- Mounts a servo inside the left tail panel of a drone, behind a flush cover in the lower skin.
- Datum: the middle of the cover, on its inner face.
- Skin opening: 57 mm along the span x 59 mm along the chord, in a curved skin 0.5 mm thick.
- Cover: 56 x 58 x 1 mm, with fixings 24 mm toward the tail's top and 12 mm toward its foot, each 25 mm ahead and behind.
- Servo: 30 x 36 x 15 mm, centred. Its lugs are 16 mm wide, reach 50 mm overall along the chord, lie 6.5 to 8.5 mm up, and have holes 22 mm ahead and behind.
- Its output lies 18 mm toward the foot, 10 mm toward the hinge and 7.5 mm up. An 11 mm arm there hangs down through the cover's open corner, 12.8 x 32 mm toward foot and hinge, and swings 25° each way. The pushrod runs from the arm's end toward the hinge, 21.6 mm from the datum toward the foot.
- Upper skin: 17.7 mm up at the middle, 15.1 mm at 27 mm toward the hinge.
- Stall torque 1.5 N·m. Outdoors; 40 a year.

The frame has to follow a curved skin on one side and hold a square servo on the other. Sintered PA12 gives both without a mould.

- **Flange 68 x 63 mm**, shaped to the skin's inside and bonded round the opening. It laps the skin by 5.5 mm at the sides and 2 mm ahead and behind.
- **Recess 57 x 59 mm**, so that the 1 mm cover lies flush to within 0.5 mm: it is flat, and the skin is curved.
- **Servo pocket 30.6 x 36.6 mm**, 0.3 mm of play all round.
- **Block 14 mm high** behind the servo's lugs. It stays about 1 mm under the upper skin at its tightest place and leaves 5.5 mm of nylon above the lugs for the screws.
- **Screws 44 mm apart:** at stall the servo's moment loads each along its axis with 1.5 / 0.044 = 34 N. The pushrod's 1.5 / 0.011 = 136 N goes across them: 68 N each along the chord and, as it runs 21.6 mm to one side, 136 x 21.6 / 44 = 67 N each along the span, together 96 N. Over 4 mm of a 2.2 mm screw that presses the nylon with 11 MPa on average, about a quarter of PA12's strength.
- **Four posts 8 mm high** take the cover's screws. All pilot holes are 1.7 mm, for 2.2 mm tapping screws.
- **An open slot** beside the servo leaves room for arm and pushrod.

The part in FreeCAD (millimetres):

```python
"""Tail servo frame left."""

import math
import FreeCAD as App
import Part
from FreeCAD import Vector

GLUE = 0.1  # bond line
SKIN = 0.5
CREST, WEDGE = 0.3, 0.7  # the section is thickest at the first, and straight behind the second
TAIL_TOP, TAIL_FOOT = (-680, 1146, 160), (-30, 1080, 160)
TAIL_FOIL = (0.06, 0.3)  # height and nose of either side, as fractions of the chord
RUDDERVATOR = dict(x=-342, chord=45, ahead=38)
SERVO_L, SERVO_W, SERVO_T, SERVO_AXIS = 36, 30, 15, 10  # the output stands off the middle, toward the hinge
COVER_L, COVER_W, COVER_T = 58, 56, 1
COVER_SCREWS, SERVO_LUGS = [(x, y) for x in (-24, 12) for y in (-25, 25)], [(0, -22), (0, 22)]  # from the cover's middle


def block(x, y, z, place=Vector()):
    """A box from and to along each axis."""
    return Part.makeBox(x[1] - x[0], y[1] - y[0], z[1] - z[0], place + Vector(x[0], y[0], z[0]))


def peg(place, d, z0, z1):
    """A cylinder along z."""
    return Part.makeCylinder(d / 2, z1 - z0, place + Vector(0, 0, z0))


def about(size, middle=0):
    return middle - size / 2, middle + size / 2


FIN = ((TAIL_TOP, TAIL_FOOT), TAIL_FOIL)


def station(panel, x):
    """Leading edge and chord of a panel at x."""
    (x0, *a), (x1, *b) = panel[0]
    return [u + (v - u) * (x - x0) / (x1 - x0) for u, v in zip(a, b)]


def fullness(u, nose):
    """Height of a side at the fraction u of the chord, and its slope: elliptic nose, parabolic back, straight tail."""
    if u < nose:
        h = math.sqrt(max(1 - (1 - u / nose) ** 2, 1e-12))
        return h, (1 - u / nose) / nose / h
    bow = 1 / ((WEDGE - CREST) * (2 - WEDGE - CREST))
    v = min(max(u, CREST), WEDGE) - CREST
    return 1 - bow * v * v - 2 * bow * v * max(u - WEDGE, 0), -2 * bow * v


def on_foil(panel, x, y, out=0):
    """A point on the lower side, out from the skin's inner face."""
    (le, chord), (high, nose) = station(panel, x), panel[1]
    h, slope = fullness((y - le) / chord, nose)
    normal = Vector(0, -high * slope, -1)
    normal.normalize()
    return Vector(x, y, -high * chord * h) + normal * out


def foil_section(panel, x, out=0, skirt=20):
    """The lower side at x, from the leading edge back to the straight tail, closed along a skirt above it."""
    le, chord = station(panel, x)
    points = [Vector(x, le - out, 0)]
    for k in range(1, 19):
        points.append(on_foil(panel, x, le + chord * WEDGE * (1 - math.cos(k * math.pi / 36)), out))
    curve = Part.BSplineCurve()
    curve.interpolate(Points=points, Parameters=[float(k) for k in range(19)])
    start, end = points[0], points[-1]
    lines = Part.makePolygon([end, Vector(x, end.y, skirt), Vector(x, start.y, skirt), start])
    return Part.Wire([curve.toShape()] + lines.Edges)


def foil_body(panel, x0, x1, out=0):
    return Part.makeLoft([foil_section(panel, x, out) for x in (x0, x1)], True, True)


def hinge_place(panel, flap):
    """The middle of a hinge line, in the panel: x along it, y toward the trailing edge."""
    edge = lambda x: Vector(x, sum(station(panel, x)), 0)
    along = edge(flap["x"] + 1) - edge(flap["x"])
    along.normalize()
    aft = Vector(-along.y, along.x, 0)
    turn = App.Rotation(Vector(0, 0, 1), math.degrees(math.atan2(along.y, along.x)))
    return App.Placement(edge(flap["x"]) - aft * flap["chord"], turn)


def servo_place(panel, flap):
    """The servo's output, from its hinge line: its cover lies flush in the lower skin."""
    hinge, ends = hinge_place(panel, flap), []
    for k in (-0.35, 0.35):
        p = hinge.multVec(Vector(COVER_AT.x, -flap["ahead"] - SERVO_AXIS + k * COVER_L, 0))
        ends.append(hinge.inverse().multVec(on_foil(panel, p.x, p.y, SKIN)))
    slope = (ends[1].z - ends[0].z) / (ends[1].y - ends[0].y)
    face = (ends[0].z + ends[1].z) / 2 + slope * SERVO_AXIS
    return App.Placement(
        Vector(0, -flap["ahead"], face + COVER_T + SERVO_T / 2),
        App.Rotation(Vector(1, 0, 0), math.degrees(math.atan(slope))),
    )


COVER_AT = Vector(-SERVO_W / 2 - 3, -SERVO_AXIS, -SERVO_T / 2)  # the cover's middle, from the servo's output


def servo_frame(panel, flap):
    """Bonded round the opening in the lower skin; the servo and its cover are screwed to it from below.

    The origin is the servo's output, with x toward the tail's foot and y toward the hinge; the middle of the cover's inner face lies at COVER_AT
    """
    place = hinge_place(panel, flap).multiply(servo_place(panel, flap))
    part = block(about(COVER_W + 12), about(COVER_L + 5), (-3, 2.5), COVER_AT)
    posts = [block(about(21), about(54), (0, SERVO_T - 1), COVER_AT)]
    for x, y in COVER_SCREWS:
        posts.append(peg(COVER_AT + Vector(x, y, 0), 6.5, 0, 8))
    part = part.multiFuse(posts).removeSplitter()

    body = foil_body(panel, flap["x"] - 90, flap["x"] + 60, -GLUE)
    body.Placement = place.inverse()
    part = part.common(body)

    cuts = [
        block(about(COVER_W + 1), about(COVER_L + 1), (-5, 0), COVER_AT),
        block(about(SERVO_W + 0.6), about(SERVO_L + 0.6), (-5, 20), COVER_AT),
        block(about(16.6), about(51), (-5, SERVO_T / 2 + 1), COVER_AT),
        block((-4, 3), (-SERVO_AXIS - SERVO_L / 2, 12), (-12, 12)),
        block((-2.5, 9), (-13, 17), (-12, 12)),  # room for arm and eye
    ]
    for screws, z in ((COVER_SCREWS, -COVER_T), (SERVO_LUGS, SERVO_T / 2 - 1)):
        for x, y in screws:
            cuts.append(peg(COVER_AT + Vector(x, y, 0), 1.7, z, z + 12))
    for tool in cuts:
        part = part.cut(tool)
    return part.removeSplitter()


result = servo_frame(FIN, RUDDERVATOR)
Part.show(result)
```
